- Closes the open end of a drone's landing skid, so that mud and spray stay out and the cut edge is covered.
- Datum: the skid's end face, with its axis as centre. The aluminium tube is 18 mm outside and 16.4 inside, and clear for more than 100 mm.
- A foam cushion 40 mm across surrounds the tube and ends at the same face. The bung should help to keep it from creeping off.
- Pushed in by hand. It must stay in through landings, dragging over stubble and washing, yet come out when a cushion is changed.
- Mud, fertiliser, sun.
- 8,000 a year.

Hand fitting and a firm hold call for a soft piece with one-way barbs. The shank is 16.7 mm across, 0.3 over the tube's bore. Two rings of barbs reach 17.3 mm; they rise gently from the inner end and steeply toward the head, so the bung goes in more easily than it comes out.

The shank is 12 mm long and hollow, with a wall that thins from 3 mm to 1.6 at the tip. It can therefore fold inward as it enters. The tip is 2 mm narrower, to find the hole.

The head is 3 mm thick and 20 mm across. It covers the tube's edge and overlaps the cushion by 1 mm all round. EPDM stands sun, mud and fertiliser. Compression moulding, parted under the head, gives the hollow and the barbs, which the rubber lets go by stretching.

CAD program (build123d, mm):

```python
"""Skid bung."""

from build123d import *

SKID_D = 18
SKID_WALL = 0.8
BUNG_L, BUNG_HEAD, BUNG_BARB = 12, 3, 0.3


def outline(points, plane=Plane.XY, corner=0):
    with BuildSketch(plane) as sketch:
        Polygon(*points, align=None)
        if corner:
            fillet(sketch.vertices(), corner)
    return sketch.sketch


def turned(points, mode=Mode.ADD):
    """A feature revolved about Z from points (radius, z)."""
    revolve(outline(points, Plane.XZ), Axis.Z, mode=mode)


shank = SKID_D / 2 - SKID_WALL + 0.15
barbs = [corner for z in (-2, -6) for corner in ((shank, z), (shank + BUNG_BARB, z - 0.3), (shank + BUNG_BARB, z - 0.8), (shank, z - 3))]
with BuildPart() as bung:
    turned([(0, BUNG_HEAD), (SKID_D / 2 - 1, BUNG_HEAD), (SKID_D / 2 + 1, BUNG_HEAD / 3), (SKID_D / 2 + 1, 0), (shank, 0), *barbs, (shank - 1, -BUNG_L),
            (shank - 2.6, -BUNG_L), (shank - 3, 0), (0, 0)])

result = bung.part
```
